We need the leaf of a staff hatch in a carriage's planked side, 3 a year. The opening is 788 x 1178 mm; take its bottom middle as datum, seen from outside. Two 80 mm butt hinges with 8 mm knuckles sit on the right edge at heights of 224 and 974 mm, each held by three 4 x 35 mm wood screws 30 mm apart, 7 mm behind the side's face. Shut on its seal, the leaf stands 4 mm proud of that face. A quarter-turn handle with a 22 mm barrel, flattened to 20 mm, goes 285 mm left at 519 mm. A 610 x 440 x 5 mm pane sits centrally at 854 mm behind a 62 mm wide frame with a 600 x 430 mm opening, and a box behind it takes four screws at 250 mm across and 247 mm up and down. A stay bracket's two M6 screws are at 122 and 158 mm right, 67 mm up. The neighbouring planks are 65 mm wide, one of them centred on the opening. It stands in rain.

Marine plywood 18 mm thick, routed in one piece and painted on every cut edge, stays flat and takes every fitting directly. The leaf is 772 x 1170 mm, which leaves 8 mm at each side, enough for the knuckles, and 4 mm above and below.

V grooves 3 mm deep, every 65 mm, carry the planking across the door. They stop 6 mm short of the window's frame, the handle and the countersink at 158 mm, since grooves that ran on would lead rain into all three: one would cut 6 mm into the barrel's hole, and another 5 mm into the countersink. The frame, handle and screw are bedded on flat wood in polyurethane sealant. The price is a 25 mm break in the groove beside the screw. The window is cut to 600 x 430 mm with a rebate 7 mm wide and 6 mm deep, so the pane laps 5 mm and has 2 mm to grow. The barrel's hole has flats too, with 0.5 mm of room, and they keep the handle's body from turning.

The hinge screws are the weak point, since they go into the plywood's edge. Their pilot holes are 2.8 mm wide and 35 mm deep, to use the screws' whole length, and lie 11 mm behind the face. The bracket's screws are countersunk from outside; the box's holes are plain.

CAD program (FreeCAD, mm):

```python
"""Leaf of the staff hatch, seen from outside; y is the height above the ground, and the opening's bottom middle lies at (0, 726)."""

import FreeCAD as App
import Part
from FreeCAD import Vector
from math import radians, sin, tan

M5, M6, M8, M10, M12, M24 = 5, 6, 8, 10, 12, 24
CLEAR = {M5: 5.5, M6: 6.6, M8: 9, M10: 11, M12: 13.5, M24: 25}
SINK = 2.24  # head of an ISO 10642 screw, in diameters
DRILL_POINT = 0.3  # length of a 118 degree point, in diameters
PLY = 18
CUTTER_R = 6  # inside corners of routed pieces
BODY_TOP = 1985
BELLY_R, BELLY_ANGLE, FLANK_R = 900, 55, 1900
GROOVE_PITCH, GROOVE_DEPTH = 65, 3
GROOVE_STOP = 6  # from a fitting to a groove's end; the cone that the V bit leaves there, not drawn, takes half of it
FLOOR_Z = 747.8  # underside of the carriage's floor, above the ground
SILL_TOP = FLOOR_Z + PLY
BODY_X = FLANK_R - (FLANK_R - BELLY_R) * sin(radians(BELLY_ANGLE))
DOOR_X = 386
DOOR_BOTTOM = 730
DOOR_TOP = 1900
SEAL_GAP = 4
WINDOW_W = 600
WINDOW_H = 430
WINDOW_Z = 1580
WINDOW_FRAME = 62
REBATE_W = 7
REBATE_DEPTH = 6
BOX_SCREWS = [(x, y) for x in (-250, 250) for y in (-247, 247)]
HINGE_HOLE_X = 20
HINGE_HOLES = (-30, 0, 30)
HINGE_OUT = 13
HINGE_Z = (950, 1700)
LATCH_X = 285
LATCH_Z = 1245
LATCH_D = 22
LATCH_FLATS = 20
LATCH_ROOM = 0.5
ROSE_D = 44  # the handle's flange
STAY_DOOR_X = -140
STAY_POST_H = 15
BRACKET_SCREW_X = 18
BRACKET_SCREW_UP = 12
HINGE_PILOT_DEPTH = 35
PILOT = {4: 2.8, 4.2: 3, 4.8: 3.4}  # for screws that cut their thread in wood


def blind_hole(diameter, depth, position):
    """Goes in along -x, and ends in the drill's point."""
    inward = Vector(-1, 0, 0)
    shank = Part.makeCylinder(diameter / 2, depth, position, inward)
    point = Part.makeCone(diameter / 2, 0, DRILL_POINT * diameter, position + inward * depth, inward)
    return shank.fuse(point)


SIDE_GROOVES = [GROOVE_PITCH * (i + 0.5) for i in range(int(BODY_X / GROOVE_PITCH))]
DOOR_GROOVES = [end * x for end in (-1, 1) for x in SIDE_GROOVES if x < DOOR_X]
STAY_Z = SILL_TOP + STAY_POST_H


def rounded_panel(width, height, y, depth):
    """Goes down from z = 0, with its middle at y."""
    panel = Part.makeBox(width, height, depth, Vector(-width / 2, y - height / 2, -depth))
    upright = [edge for edge in panel.Edges if edge.BoundBox.ZLength > depth / 2]
    return panel.makeFillet(CUTTER_R, upright)


def latch_hole(x, y, room):
    """The barrel's flats keep it from turning in the door."""
    width = LATCH_FLATS + room
    flats = Part.makeBox(width, 2 * LATCH_D, PLY, Vector(x - width / 2, y - LATCH_D, -PLY))
    return Part.makeCylinder((LATCH_D + room) / 2, PLY, Vector(x, y, -PLY)).common(flats)


def flat_land(x, y, width, height):
    """Wood round a fitting that the grooves leave whole, so that they lead no rain into it."""
    width += 2 * GROOVE_STOP
    height += 2 * GROOVE_STOP
    return Part.makeBox(width, height, 2 * PLY, Vector(x - width / 2, y - height / 2, -PLY))


def groove(x):
    corners = [
        Vector(x + GROOVE_DEPTH, 0, 0),
        Vector(x, 0, GROOVE_DEPTH),
        Vector(x - GROOVE_DEPTH, 0, 0),
        Vector(x, 0, -GROOVE_DEPTH),
    ]
    return Part.Face(Part.makePolygon(corners + corners[:1])).extrude(Vector(0, BODY_TOP, 0))


def through_hole(x, y, diameter):
    return Part.makeCylinder(diameter / 2, PLY, Vector(x, y, -PLY))


def countersink(x, y, diameter, angle):
    depth = diameter / 2 / tan(radians(angle / 2))
    return Part.makeCone(0, diameter / 2, depth, Vector(x, y, -depth))


def bracket_screws(hand):
    return [(hand * STAY_DOOR_X + end * BRACKET_SCREW_X, STAY_Z + BRACKET_SCREW_UP) for end in (-1, 1)]


hand = -1

# Plywood with V grooves, and a window with the rebate for its pane; the outer face is z = 0
lands = [
    flat_land(0, WINDOW_Z, WINDOW_W + 2 * WINDOW_FRAME, WINDOW_H + 2 * WINDOW_FRAME),
    flat_land(hand * LATCH_X, LATCH_Z, ROSE_D, ROSE_D),
    flat_land(hand * STAY_DOOR_X, STAY_Z + BRACKET_SCREW_UP, 2 * BRACKET_SCREW_X + SINK * M6, SINK * M6),
]
door = rounded_panel(2 * DOOR_X, DOOR_TOP - DOOR_BOTTOM, (DOOR_TOP + DOOR_BOTTOM) / 2, PLY)
for x in DOOR_GROOVES:
    door = door.cut(groove(x).cut(lands))
door = door.cut(rounded_panel(WINDOW_W + 2 * REBATE_W, WINDOW_H + 2 * REBATE_W, WINDOW_Z, REBATE_DEPTH))
door = door.cut(rounded_panel(WINDOW_W, WINDOW_H, WINDOW_Z, PLY))

door = door.cut(latch_hole(hand * LATCH_X, LATCH_Z, LATCH_ROOM))
for x, y in BOX_SCREWS:
    door = door.cut(through_hole(x, WINDOW_Z + y, CLEAR[M5]))

for z in HINGE_Z:
    for y in HINGE_HOLES:
        position = Vector(DOOR_X, z + y, HINGE_OUT - HINGE_HOLE_X - SEAL_GAP)
        door = door.cut(blind_hole(PILOT[4], HINGE_PILOT_DEPTH, position))

for x, y in bracket_screws(hand):
    door = door.cut(through_hole(x, y, CLEAR[M6]))
    door = door.cut(countersink(x, y, SINK * M6, 90))

result = door
Part.show(result)
```
